- Carries a robot's computer on top of four posts, and slides out backward with it for service.
- Datum: midway between the front post screws, on the post tops; y backward.
- M3 post screws: x = ±37.75, y = 0 and 67.6.
- Computer: M2.5 screws at x = ±24.5, y = 12.5 and 70.5; its underside is 8.5 mm up. A 20 × 6 mm socket with its plug hangs 9 mm below it, centred on x = 7, y = 68.5.
- A servo, 20 mm wide on the centre line, reaches back to y = −36; its fixings reach y = −29. A 16 mm wide ribbon rises at y = −19.
- Battery holders stand at x = ±42.5. A strap, 10 × 1 mm, runs up their inner face at y = 48.8.
- A hand may press on the computer with 50 N.
- 20 a year.

The plate has to slide in around a servo that is already there, so the cut-out for it opens toward the front.

It is 2.5 mm ABS sheet, cut on a router, which needs no tooling for 20 a year and insulates under the computer. A 1 mm cutter makes the tightest inner corners, those of the strap notches. A laser would melt the edges, and ABS gives off hydrogen cyanide under it. At 84.4 mm wide it clears the battery holders by 0.3 mm a side.

A bay in front, 26 mm wide and 24 mm deep, straddles the servo with 3 mm each side and leaves the ribbon free. A notch at the back, 26 × 30 mm, takes the hanging socket and its lead. Shallow notches in both long edges, 1.5 × 12 mm, leave room for the strap on either side; it is undone before the plate slides.

Pressed with 50 N, each side carries 25 N over 13.25 mm from post to computer screw. Even if only the 67 mm strip between bay and notch took it, the stress would be about 5 MPa, well within what ABS bears.

The model, in FreeCAD:

```python
"""Top plate. Its underside, on the post tops, is z = 0; y = 0 lies 65.5 mm in front of the front post screws."""

import FreeCAD as App
import Part
from FreeCAD import Vector

CELL = 38.1
PATTERN_HOLE = 3.6
THIN = 2.5
SMALL_CLEAR = 2.9
CUT_PLAY = 0.3
HOLDER_SCREWS = 55.6
HOLDER_X = 42.5
HOLDER_Y = 99.3
STRAP_Y = 3 * CELL
STRAP_NOTCH = (3, 12)
POST_W = 9.5
POST_OFFSET = 3
POST_X = HOLDER_X - POST_W / 2
POST_YS = (HOLDER_Y - HOLDER_SCREWS / 2 - POST_OFFSET, HOLDER_Y + HOLDER_SCREWS / 2 + POST_OFFSET)
POST_ENDS = [(i * POST_X, y) for i in (-1, 1) for y in (POST_YS[0] - POST_OFFSET, POST_YS[1] + POST_OFFSET)]
TOP_X, TOP_FRONT, TOP_BACK = HOLDER_X - CUT_PLAY, 25, 146
TOP_BAY = (26, 49)  # width and back edge
COMPUTER_HOLES = (49, 58)
COMPUTER_HOLES_Y = 107
HEADER, HEADER_NOTCH = (7, 134), (26, 30)  # under the computer, in a notch of the top that is open to the back
COMPUTER_SCREWS = [(i * COMPUTER_HOLES[0] / 2, COMPUTER_HOLES_Y + j * COMPUTER_HOLES[1] / 2) for i in (-1, 1) for j in (-1, 1)]
SIDES = (1, -1)


def round_corners(solid, radius):
    """Fillet all upright edges of a prism."""
    return solid.makeFillet(radius, [e for e in solid.Edges if e.BoundBox.ZLength > THIN / 2])


def top_plate(back):
    """The tail's top, with a bay in front for the pan servo and the cables."""
    out, bay = TOP_X, TOP_BAY[0] / 2
    points = [(bay, TOP_FRONT), (out, TOP_FRONT), (out, back), (-out, back), (-out, TOP_FRONT), (-bay, TOP_FRONT), (-bay, TOP_BAY[1]), (bay, TOP_BAY[1])]
    outline = Part.makePolygon([Vector(x, y, 0) for x, y in points + points[:1]])
    return round_corners(Part.Face(outline).extrude(Vector(0, 0, THIN)), 2)


def notch(x, y, width, length, radius):
    """Cutter for a rounded rectangle centred on x, y, through the plate."""
    box = Part.makeBox(width, length, 3 * THIN, Vector(x - width / 2, y - length / 2, -THIN))
    return round_corners(box, radius)


def hole(x, y, diameter):
    """Cutter for a screw hole through the plate."""
    return Part.makeCylinder(diameter / 2, 3 * THIN, Vector(x, y, -THIN))


cutters = [hole(x, y, PATTERN_HOLE) for x, y in POST_ENDS]
cutters += [hole(x, y, SMALL_CLEAR) for x, y in COMPUTER_SCREWS]
cutters.append(notch(HEADER[0], TOP_BACK, HEADER_NOTCH[0], 2 * HEADER_NOTCH[1], 3))
cutters += [notch(i * TOP_X, STRAP_Y, *STRAP_NOTCH, 0.5) for i in SIDES]

plate = top_plate(TOP_BACK)
for cutter in cutters:
    plate = plate.cut(cutter)

result = plate.removeSplitter()
Part.show(result)
```
